The turret turns on a welding robot's waist and carries its shoulder. Datum: middle of the foot, x forward, z up, arm at −y. 200 a year.

- Foot: on a flat gear case, by eight M10 screws and two 8 mm dowels at 133 mm radius.
- A waist motor, 130 mm square, stands 175 mm up into it at x −99.
- Shoulder axis: along y, at x 130, z 218. The reducer (160 mm body, twelve M8 on 175) seats at y −109 and reaches 40 mm in. Its motor (110 mm pilot, four M8 on 145) seats at y −48, from the other side.
- A 33 mm harness rises on the waist axis, is clamped inside, and most of it leaves at −y through a 60 mm hole at x −42, z 70. The clamp must be reachable.
- A 20 kg wire spool hangs on three M8 screws at y 136.
- A dome over the shoulder motor seats at y 10, by four M5 on 194. The socket for the wire feeder's lead seats at x −180, y −136, z 82, by two M4 58 mm apart.
- Shoulder torque: 600 N m, 1,500 at peak. Two end stops, 112 mm from the axis.

This is a hollow housing with two drives at right angles, so I cast it. It turns only about a vertical axis, where weight costs no holding torque, so ductile iron is right: stiff, and tough at the stops.

The sand mould parts on the plane y = 0, with 1.2° of draft to either side. A tub with walls of about 7 mm surrounds motor and harness. Its foot thickens to a rim 29 mm wide, which takes the M10 threads, 16 mm deep.

The shoulder sits in a round housing of 212 mm. Reducer and motor seats are bored from opposite sides on one axis, and leave a 20 mm wall between them for the shaft seal and the motor's pilot. Solid bosses stand behind the two stop pins.

The roof slopes at 23° and has a 208 x 156 mm window, through which the harness clamp is closed. A boss inside the front wall holds that clamp. The spool hangs on a machined pad on the thickened +y side.

The part in CadQuery (millimetres):

```python
"""Turret."""

import math
import cadquery as cq

SHOULDER_X, SHOULDER_Z = 130, 218  # J2 from the middle of the turret's foot
DRAFT = 1.2
STOCK = 3  # on cast faces that are machined
PITCH = {3: 0.5, 4: 0.7, 5: 0.8, 6: 1, 8: 1.25, 10: 1.5, 12: 1.75, 16: 2}
RADIAL_GLAND = (3.4, 2.6)
MAIN_MOTOR_PILOT, MAIN_MOTOR_PCD, MAIN_MOTOR_SCREW = 110, 145, 8  # 1.5 kW, 7.16 N m
MAIN_RV_BODY, MAIN_RV_DEPTH = 160, 40  # size 60, 600 N m
MAIN_RV_PCD, MAIN_RV_HOLES, MAIN_RV_SCREW = 175, 12, 8
SHOULDER_STOP_R = 112
LONG_STOP = (20, 36)
CASE_R = 152
TURRET_BOLT_R = 133
TUB_Y, CHEEK_Y, WING_Y = 106, 124, 138  # half widths
SLOPE = 23
SLOPE_FOOT = (-246, 142)
LID_L = 250
HOUSING_R, HOUSING_NEAR, HOUSING_FAR = 106, -109, 10  # the shoulder's round housing
SHOULDER_MOTOR_Y = -48
HARNESS_HOLE, HARNESS_HOLE_D = (-42, 70), 60
SPOOL_PAD_Y = 136
X, Y, Z = cq.Vector(1, 0, 0), cq.Vector(0, 1, 0), cq.Vector(0, 0, 1)
SIDES = (-1, 1)


def polar(r, angle):
    return r * math.cos(math.radians(angle)), r * math.sin(math.radians(angle))


def plane(origin, way):
    """The plane at origin that looks along way; its x is the product's x where it can be, else y."""
    return cq.Plane(cq.Vector(origin), Y if abs(way.x) > 0.99 else X - way * way.x, way)


def ring(centre, way, pcd, count, start=0):
    """Points on a bolt circle."""
    return [plane(centre, way).toWorldCoords(polar(pcd / 2, start + 360 * k / count)) for k in range(count)]


def grid(centre, way, us, vs):
    return [plane(centre, way).toWorldCoords((u, v)) for u in us for v in vs]


def contour(sketch, circles, inset=0.0):
    """The outline that runs anticlockwise round circles (u, v, r), as a belt does; a negative r is a hollow bend."""
    circles = [(u, v, r - inset) for u, v, r in circles]
    following = circles[1:] + circles[:1]
    ways = [
        math.atan2(b[1] - a[1], b[0] - a[0]) - math.asin((b[2] - a[2]) / math.dist(a[:2], b[:2]))
        for a, b in zip(circles, following)
    ]

    def touch(c, way):
        return c[0] + c[2] * math.sin(way), c[1] - c[2] * math.cos(way)

    sketch = sketch.moveTo(*touch(circles[0], ways[-1]))
    for k, c in enumerate(circles):
        turn = (ways[k] - ways[k - 1]) % math.tau - math.tau * (c[2] < 0)
        sketch = sketch.threePointArc(touch(c, ways[k - 1] + turn / 2), touch(c, ways[k]))
        sketch = sketch.lineTo(*touch(following[k], ways[k]))
    return sketch.close()


def corners(u0, u1, v0, v1, r):
    """The circles of a rounded rectangle."""
    return [(u0 + r, v0 + r, r), (u1 - r, v0 + r, r), (u1 - r, v1 - r, r), (u0 + r, v1 - r, r)]


def slab(circles, low, high, parting=None, edge=(0, 0)):
    """A contour from low to high along y, drafted away from its parting and rounded at its two ends."""
    wires = []
    for level in [low, high] if parting is None else [low, parting, high]:
        less = 0 if parting is None else abs(level - parting) * math.tan(math.radians(DRAFT))
        wires.append(contour(cq.Workplane("XZ", origin=(0, level, 0)), circles, less).val())
    solid = cq.Workplane(obj=cq.Solid.makeLoft(wires, True))
    for radius, end in zip(edge, ("<Y", ">Y")):
        if radius:
            solid = solid.faces(end).edges().fillet(radius)
    return solid


def block(circles, low, high, on="XY"):
    """A contour from low to high along on's normal."""
    return contour(cq.Workplane(on).workplane(offset=low), circles).extrude(high - low)


def disc(x, z, r, low, high):
    """A cylinder from low to high along y."""
    return cq.Workplane("XZ", origin=(x, low, z)).circle(r).extrude(low - high)


def spun(profile):
    """A closed profile of (r, z) or (r, z, corner radius), revolved about z."""
    wire = cq.Wire.makePolygon([cq.Vector(p[0], 0, p[1]) for p in profile], close=True)
    for p in profile:
        if len(p) > 2:
            corner = cq.Vector(p[0], 0, p[1])
            wire = wire.fillet2D(p[2], [min(wire.Vertices(), key=lambda v: (v.Center() - corner).Length)])
    return cq.Workplane("XZ").add(wire).toPending().revolve(360, (0, 0, 0), (0, 1, 0))


LEAD_IN = 0.5
RING_LEAD, RING_LEAD_ANGLE = 1, 20  # ISO 3601-2: the mouth is wider than the free ring


def placed(tool, way, spots):
    """A machined feature at each of spots; way points out of the metal."""
    spots = spots if isinstance(spots, list) else [spots]
    return cq.Workplane().newObject([tool.val().moved(cq.Location(plane(spot, way))) for spot in spots])


def turned(way, spots, side):
    """A round feature, from the (r, z) points down its side."""
    return placed(spun([(0, 0), *side, (0, side[-1][1])]), way, spots)


def faced(way, spots, size, depth):
    """An open flat of size (u, v); depth is the metal that may stand over it."""
    return placed(cq.Workplane().box(*size, depth, centered=(True, True, False)), way, spots)


def bored(way, spots, size, depth):
    """A round pocket, counterbore or spot face."""
    return turned(way, spots, [(size / 2, 0), (size / 2, -depth)])


drilled = reamed = bored


def seat(way, spots, size, depth):
    """An H7 bore with a lead-in."""
    r = size / 2
    return turned(way, spots, [(r + LEAD_IN, 0), (r, -LEAD_IN), (r, -depth)])


def pocket(way, spots, size, depth):
    """size (u, v, corner radius)"""
    u, v, r = size
    return placed(block(corners(-u / 2, u / 2, -v / 2, v / 2, r), -depth, 0), way, spots)


def tapped(way, spots, size, depth, through=False):
    """ISO metric coarse; a blind one is drilled three pitches deeper."""
    if through:
        return bored(way, spots, size, depth)
    r, core, end = size / 2, size / 2 - PITCH[size] / 2, -depth - 3 * PITCH[size]
    return turned(way, spots, [(r, 0), (r, -depth), (core, -depth), (core, end)])


def ring_gland(way, spots, bore, gland):
    """The step for an O-ring of that bore, which the other piece closes; it has a flat lead-in."""
    r = (bore + gland[0]) / 2
    lead = RING_LEAD * math.tan(math.radians(RING_LEAD_ANGLE))
    return turned(way, spots, [(r + lead, 0), (r, -RING_LEAD), (r, -gland[1])])


def zero_mark(way, spot):
    """Each axis has one on either side of its joint; the two lie in line at its zero, where the encoder is set."""
    return drilled(way, spot + way, 4, 2.5)


TRUNK_HOLE = 32
SPOT_FACE_D = 13
TURRET_BOLTS = [cq.Vector(*polar(TURRET_BOLT_R, side * angle), 0) for side in SIDES for angle in (18, 54, 90, 126)]
TURRET_DOWELS = [cq.Vector(*polar(TURRET_BOLT_R, side * 72), 0) for side in SIDES]
SHOULDER = cq.Vector(SHOULDER_X, 0, SHOULDER_Z)
ALONG_LID, LID_WAY = (cq.Vector(polar(1, SLOPE + a)[0], 0, polar(1, SLOPE + a)[1]) for a in (0, 90))
LID = cq.Vector(SLOPE_FOOT[0], 0, SLOPE_FOOT[1]) + ALONG_LID * (LID_L / 2)  # middle of the lid's seat
LID_WINDOW = corners(-104, 104, -78, 78, 14)
SHOULDER_STOP_AT = 73  # the arm's stop, from level
SHOULDER_STOPS = [
    cq.Vector(SHOULDER_X + u, HOUSING_NEAR, SHOULDER_Z + v)
    for u, v in (polar(SHOULDER_STOP_R, SHOULDER_STOP_AT + a) for a in (-137, 102))
]
DOME_PCD, VENT_R = 194, 73
SPOOL_BOLTS = [cq.Vector(x, SPOOL_PAD_Y, z) for x, z in ((-194, 122), (-156, 122), (-156, 80))]
WING_SOCKET = cq.Vector(-180, -WING_Y + 2, 82)
CHEEK_SCREW, CHEEK_SPOT = cq.Vector(8, -CHEEK_Y, 116), 1
TURRET_CLIP = cq.Plane(cq.Vector(9, -34, 178), Z, -X)  # the trunk's upper clamp, high on the tub's front wall, where the waist's twist ends
TURRET_CLIP_SCREW = TURRET_CLIP.toWorldCoords((TRUNK_HOLE, 0))


def under_lid(along, down, r):
    centre = LID + ALONG_LID * along - LID_WAY * (down + r)
    return centre.x, centre.z, r


TUB = [(-178, 7, 12), (10, 7, 12), under_lid(LID_L / 2 + 22, -STOCK - 2, 12), under_lid(-LID_L / 2 + 10, -STOCK - 2, 12), (-226, 60, 20)]
WING = [(-212, 68, 46), (-112, 34, 12), (-112, 136, 12), (-246, 130, 12)]
CHEEK = [(-112, 36, 12), (18, 36, 12), (-10, 106, 40), (-112, 134, 12)]
PYLON = [(10, 8, 12), (100, 8, 12), (166, 84, 30), (SHOULDER_X, SHOULDER_Z, HOUSING_R), (16, 234, 15)]
TURRET_HOLES = {
    "clamp holes": tapped(-Y, grid((-122, -WING_Y, 82), -Y, (0,), (-30, 0, 30)), 5, 9, True),
    "lid screws": tapped(LID_WAY, grid(LID, LID_WAY, (-100, 0, 100), (-88, 88)), 5, 10, True),
    "trunk clamp": tapped(-X, TURRET_CLIP_SCREW, 6, 14),
}
TURRET_CUTS = {
    "foot": faced(-Z, (-20, 0, 0), (380, 340), 14),
    "foot bolts": tapped(-Z, TURRET_BOLTS, 10, 16),
    "dowels": reamed(-Z, TURRET_DOWELS, 8, 12.4),
    "reducer face": bored(-Y, SHOULDER + Y * (HOUSING_NEAR - 5), 262, 5),
    "reducer seat": seat(-Y, SHOULDER + Y * HOUSING_NEAR, MAIN_RV_BODY + 0.04, MAIN_RV_DEPTH + 1),
    "reducer O-ring": ring_gland(-Y, SHOULDER + Y * HOUSING_NEAR, MAIN_RV_BODY, RADIAL_GLAND),
    "seal seat": seat(-Y, SHOULDER + Y * (HOUSING_NEAR + MAIN_RV_DEPTH + 1), 52, 7),
    "reducer screws": tapped(-Y, ring(SHOULDER + Y * HOUSING_NEAR, -Y, MAIN_RV_PCD, MAIN_RV_HOLES, 15), MAIN_RV_SCREW, 19),
    "stop seats": reamed(-Y, SHOULDER_STOPS, *LONG_STOP),
    "socket face": pocket(-Y, WING_SOCKET - Y * 3, (34, 80, 7), 3),
    "socket hole": drilled(-Y, WING_SOCKET, 14, 7),
    "socket screws": tapped(-Y, grid(WING_SOCKET, -Y, (0,), (-29, 29)), 4, 7, True),
    "spot face": bored(-Y, CHEEK_SCREW, SPOT_FACE_D, CHEEK_SPOT),
    "cheek screw": tapped(-Y, CHEEK_SCREW + Y * CHEEK_SPOT, 6, 7 - CHEEK_SPOT, True),
    "dome face": bored(Y, SHOULDER + Y * (HOUSING_FAR + 5), 2 * HOUSING_R + 2, 5),
    "motor face": bored(Y, SHOULDER + Y * (SHOULDER_MOTOR_Y + 6), 170, 6),
    "motor seat": seat(Y, SHOULDER + Y * SHOULDER_MOTOR_Y, MAIN_MOTOR_PILOT + 0.04, 5),
    "shaft hole": bored(Y, SHOULDER + Y * (SHOULDER_MOTOR_Y - 5), 42, 8),
    "motor screws": tapped(Y, ring(SHOULDER + Y * SHOULDER_MOTOR_Y, Y, MAIN_MOTOR_PCD, 4, 45), MAIN_MOTOR_SCREW, 13),
    "grease vent": tapped(Y, SHOULDER + cq.Vector(0, SHOULDER_MOTOR_Y, VENT_R), 8, SHOULDER_MOTOR_Y - HOUSING_NEAR - MAIN_RV_DEPTH - 1, True),
    "dome screws": tapped(Y, ring(SHOULDER + Y * HOUSING_FAR, Y, DOME_PCD, 4), 5, 12),
    "spool pad": pocket(Y, (-175, SPOOL_PAD_Y + 3, 90), (200, 150, 11), 3),
    "spool bolts": tapped(Y, SPOOL_BOLTS, 8, SPOOL_PAD_Y - CHEEK_Y, True),
}
TURRET_MARKS = {"shoulder": zero_mark(X, SHOULDER + cq.Vector(HOUSING_R - 2.1, HOUSING_NEAR + 8, 0))}


def turret_skin():
    return (
        spun([(0, -12), (CASE_R - 2, -12), (CASE_R - 2, 22, 4), (134, 30, 8), (134, 100, 24), (0, 116)])
        .intersect(slab(corners(-300, 300, -6, 200, 10), -160, 160, 0))
        .union(slab(TUB, -TUB_Y, TUB_Y, 0, (5, 5)))
        .union(slab(CHEEK, -CHEEK_Y, CHEEK_Y, 0, (8, 8)))
        .union(slab(WING, -WING_Y, WING_Y, 0, (6, 6)))
        .union(slab(PYLON, HOUSING_NEAR - STOCK, HOUSING_FAR + STOCK, 0))
    )


def turret_room():
    """The tub, its ways out at the foot, the lid and the side, and the passage to the shoulder motor."""
    tub = [(-172, 14, 6), (8, 14, 6), under_lid(LID_L / 2 + 18, 10, 6), under_lid(-LID_L / 2 + 16, 10, 6), (-226, 61, 12)]
    wing = [(-211, 68, 37), (-114, 37, 6), (-114, 133, 6), (-243, 127, 6)]
    cheek = [(-120, 39, 6), (14, 39, 6), (-11, 105, 32), (-120, 131, 6)]
    pylon = [(0, 24, 8), (104, 24, 8), (164, 82, 22), (SHOULDER_X, SHOULDER_Z, -HOUSING_R + 4), (0, 190, 8)]
    room = (
        spun([(0, -12), (121, -12), (121, 30), (127, 38), (127, 94, 17), (0, 109)])
        .union(slab(tub, 7 - TUB_Y, TUB_Y - 7, edge=(4, 4)))
        .union(block(corners(-172, -60, -72, 72, 12), -12, 40))
        .union(block(corners(-124, -70, -85, -50, 8), -12, 20))  # the waist motor's cable outlet passes here as the turret is lowered
        .union(slab(wing, 9 - WING_Y, CHEEK_Y, edge=(4, 4)))
        .union(slab(cheek, 7 - CHEEK_Y, CHEEK_Y - 7, edge=(4, 4)))
        .union(slab(pylon, HOUSING_NEAR + 21, HOUSING_FAR - 6, edge=(4, 4)))
    )
    for stop in SHOULDER_STOPS:
        room = room.cut(disc(stop.x, stop.z, 18, HOUSING_NEAR - 6, HOUSING_NEAR + 46).faces(">Y").edges().fillet(4))
    lid = plane(LID, LID_WAY)
    return (
        room.cut(cq.Workplane(obj=cq.Solid.makeCone(12, 16, 6, TURRET_CLIP_SCREW, X)))  # a boss that holds the trunk off the wall
        .union(block(LID_WINDOW, -20, 1, lid))
        .union(block(corners(-LID_L / 2, LID_L / 2 + 3, -TUB_Y - 4, TUB_Y + 4, 2), 0, 8, lid))
        .union(disc(*HARNESS_HOLE, HARNESS_HOLE_D / 2, -145, -100))
        .union(slab(corners(SHOULDER_X - 16, SHOULDER_X + 16, 95, 145, 8), -36, -4, edge=(4, 4)))
        .union(disc(SHOULDER_X, SHOULDER_Z, 88, SHOULDER_MOTOR_Y + STOCK, HOUSING_FAR + 6))
        .union(disc(SHOULDER_X, SHOULDER_Z, 17, HOUSING_NEAR, 0))
        .union(disc(SHOULDER_X, SHOULDER_Z, MAIN_RV_BODY / 2 - STOCK, HOUSING_NEAR - 6, HOUSING_NEAR + MAIN_RV_DEPTH - 2))
    )


def make_turret():
    turret = turret_skin().cut(turret_room())
    for tools in (TURRET_HOLES | TURRET_CUTS | TURRET_MARKS).values():
        turret = turret.cut(tools, clean=False)
    return turret


result = make_turret()
```
